- Carries the slew reducer of a palletizing robot under a steel deck, and lets a fitter set the play between its pinion and a large inner-toothed ring.
- Teeth: module 4, 20° pressure angle. Play should change in steps of about 0.1 mm.
- Deck: 25 mm thick, with a 190 mm hole and six M10 threads evenly spaced on a 220 mm circle. The hole's centre lies 0.5 mm from the pinion's nominal axis, square to the line from ring to pinion.
- Reducer, hung below: 130 mm pilot, 20 mm long; four M10 threads on a 165 mm circle; body 185 mm across its corners.
- Load: up to 11 kN sideways from the teeth and 400 N m of reaction, both ways; 23 kg hanging.
- Inside a closed base, some grease. One per robot, 120 a year.

Slotted holes could let the reducer creep under 11 kN that keeps reversing. I use a ring whose bore is 0.5 mm out of centre: its spigot limits any creep to about 0.1 mm, and turning the ring moves the pinion.

The deck's hole is offset square to the line of centres, so the first turn moves the pinion almost straight toward or away from the ring. With 24 holes on the 220 mm circle, one step is 15°. It shifts the pinion 0.5 × sin 15° = 0.13 mm, which changes the play by 0.13 × 2 tan 20° = 0.09 mm.

The flange is 250 mm across and 15 mm thick, and the spigot stands another 15 mm into the deck. The reducer's screws go in from above, so their heads are sunk 11 mm into the spigot's face.

It is turned from a C45 ring. The eccentric bore and the counterbores are milled, and it is blackened, since paint would spoil the fits.

The model, in CadQuery:

```python
"""Eccentric seat."""

import cadquery as cq

WIDE_FIT = 0.12  # clearance of a spigot from 160 across between two made pieces, taken off the spigot's diameter
LEAD = 0.8  # lead-in chamfer
CLEAR = {4: 4.5, 5: 5.5, 6: 6.6, 8: 9, 10: 11, 12: 13.5, 14: 15.5, 16: 17.5, 20: 22}
COUNTERBORE = {6: 11, 8: 15, 10: 18, 12: 20}

ECCENTRIC, SEAT_D, SEAT_SPIGOT, SEAT_T, SEAT_STEPS = 0.5, 250, 190, 15, 24
SEAT_CIRCLE = 220
SLEW_PILOT = 130
SLEW_REDUCER_CIRCLE = 165


def make_eccentric_seat():
    # flange and spigot
    seat = (
        cq.Workplane("XY")
        .circle(SEAT_D / 2)
        .extrude(SEAT_T)
        .edges("%CIRCLE")
        .chamfer(LEAD)
        .faces(">Z")
        .workplane()
        .circle((SEAT_SPIGOT - WIDE_FIT) / 2)
        .extrude(SEAT_T)
        .faces(">Z")
        .edges()
        .chamfer(LEAD)
    )

    # eccentric bore, with its lead-in at the bottom
    seat = (
        seat.faces(">Z")
        .workplane(origin=(0, -ECCENTRIC, 0))
        .hole(SLEW_PILOT)
        .faces("<Z")
        .edges(cq.selectors.RadiusNthSelector(0))
        .chamfer(LEAD)
    )

    # counterbored holes for the reducer's cap screws, about the eccentric axis
    seat = (
        seat.faces(">Z")
        .workplane(origin=(0, -ECCENTRIC, 0))
        .polarArray(SLEW_REDUCER_CIRCLE / 2, 45, 360, 4)
        .cboreHole(CLEAR[10], COUNTERBORE[10], 10 + 1)
    )

    # indexing holes in the flange
    return (
        seat.copyWorkplane(cq.Workplane("XY", origin=(0, 0, SEAT_T)))
        .polarArray(SEAT_CIRCLE / 2, 0, 360, SEAT_STEPS)
        .hole(CLEAR[10])
    )


result = make_eccentric_seat()
```
